The crane hook holds a 1 t plate clamp by this eye. It hangs on a hinge bolt with a 16.8 mm shank, between fork cheeks 17 mm apart, and the hook needs a clear hole of at least 45 mm in a part no thicker than 18 mm. The load is 9.81 kN upright, 19.6 kN at proof load, and 4.9 kN with the eye swung 90° to either side. Measured from the hinge axis with the jaw empty, the clamp's body has its top edge 56 mm below and reaches 26 mm to each side; at 90° the eye should brace on it, so that a side pull goes into the body. The fork's own sides stand 14 mm out and must be cleared. So must the floor of its gap, which lies 46 mm below the hinge in the middle and slopes down to 53.4 mm at the sides. Outdoor use, 3,000 a year.

The eye is a flat profile, so I cut it by laser from 15 mm 42CrMo4 plate and need no die. It is hardened and tempered to 36 HRC and powder coated. In the 17 mm fork it has 1 mm free on each side.

The hook's hole is 50 mm, centred 48.5 mm above the hinge, which leaves a 15 mm bridge above the 17 mm hinge bore. The ring round it is 21.5 mm wide. Taken as a closed ring at proof load, its bending moment is 0.318 × 19.6 kN × 35.75 mm = 223 Nm, or about 190 MPa before the effect of curvature, far below yield.

Below the ring two ears reach 56 mm to each side. With the eye swung 90° the lower ear comes down on the body's top edge, 56 mm from the hinge, and passes 0.7 mm from the fork's edge. The arc beneath the ears, of 54.5 mm radius, comes closer still, within 0.2 mm of the gap's floor. Coat and bolt play can use that up, and the eye would then brace on the fork instead of the body. The radius must come down to 53.5 mm before the eye is made, which leaves 1.1 mm. The outline and the hook's hole have 2 mm rounded edges, so neither hook nor glove meets a sharp corner.

The model, in OpenSCAD:

```openscad
// Eye.

$fn = 128;

HINGE_D = 17;
EYE_T = 15;
EYE_EDGE_R = 2;
HOOK_D = 50;  // the hole takes a 1 t crane hook
HOOK = [0, 48.5];
EYE = [[[0, 30], 54.5], [[48.5, 23], 7.5], [[52.5, 37], -6], [HOOK, 46.5]];

EDGE_STEPS = 6;  // facets in each rounded edge
eps = 0.01;

function polar(radius, angle) = radius * [cos(angle), sin(angle)];

function bearing(v) = atan2(v.y, v.x);

// Direction of the outward normal on the line that joins arc a to arc b.
function out(a, b) =
    bearing(b[0] - a[0]) - acos((a[1] - b[1]) / norm(b[0] - a[0]));

// Counterclockwise turn for a convex arc, clockwise for a hollow one.
function sweep(from, to, radius) =
    let (turn = (((to - from) % 360) + 360) % 360)
    radius > 0 ? turn : turn - 360;

// Points along the arcs and their common tangents, moved inwards by inset.
function outline(arcs, inset = 0) =
    let (n = len(arcs))
    [
        for (i = [0 : n - 1])
            let (
                centre = arcs[i][0],
                radius = arcs[i][1],
                start = out(arcs[(i + n - 1) % n], arcs[i]),
                turn = sweep(start, out(arcs[i], arcs[(i + 1) % n]), radius),
                steps = ceil(abs(turn) / 360 * $fn)
            )
            for (k = [0 : steps])
                centre + polar(radius - inset, start + turn * k / steps)
    ];

// The arcs of a right half, followed by those of the left.
function mirrored(arcs) = concat(
    arcs,
    [
        for (i = [len(arcs) - 1 : -1 : 0])
            let (centre = arcs[i][0])
            if (centre.x != 0) [[-centre.x, centre.y], arcs[i][1]]
    ]
);

// [inset, z] up a wall of the given height with both edges rounded.
function rounded_wall(height, r) = [
    for (side = [0, 1], k = [0 : EDGE_STEPS])
        let (angle = 90 * (side - 1 + k / EDGE_STEPS))
        [r - r * cos(angle), (side == 0 ? r : height - r) + r * sin(angle)]
];

module rounded_plate(arcs, height, r) {
    wall = rounded_wall(height, r);
    layers = [for (w = wall) [for (p = outline(arcs, w[0])) [p.x, p.y, w[1]]]];
    n = len(layers[0]);
    top = (len(layers) - 1) * n;

    polyhedron(
        points = [for (layer = layers) each layer],
        faces = concat(
            [[for (j = [0 : n - 1]) j]],
            [[for (j = [n - 1 : -1 : 0]) top + j]],
            [
                for (i = [0 : len(layers) - 2], j = [0 : n - 1])
                    let (
                        a = i * n + j,
                        b = a + n,
                        d = i * n + (j + 1) % n,
                        c = d + n
                    )
                    each [[a, b, c], [a, c, d]]
            ]
        ),
        convexity = 6
    );
}

// Cutter for a hole with both rims rounded.
module rounded_hole(d, height, r) {
    rotate_extrude()
        polygon(concat(
            [[0, -eps], [d / 2 + r, -eps]],
            [for (w = rounded_wall(height, r)) [d / 2 + w[0], w[1]]],
            [[d / 2 + r, height + eps], [0, height + eps]]
        ));
}

module eye() {
    difference() {
        rounded_plate(mirrored(EYE), EYE_T, EYE_EDGE_R);
        translate(HOOK)
            rounded_hole(HOOK_D, EYE_T, EYE_EDGE_R);
        translate([0, 0, -eps])
            cylinder(d = HINGE_D, h = EYE_T + 2 * eps);
    }
}

eye();
```
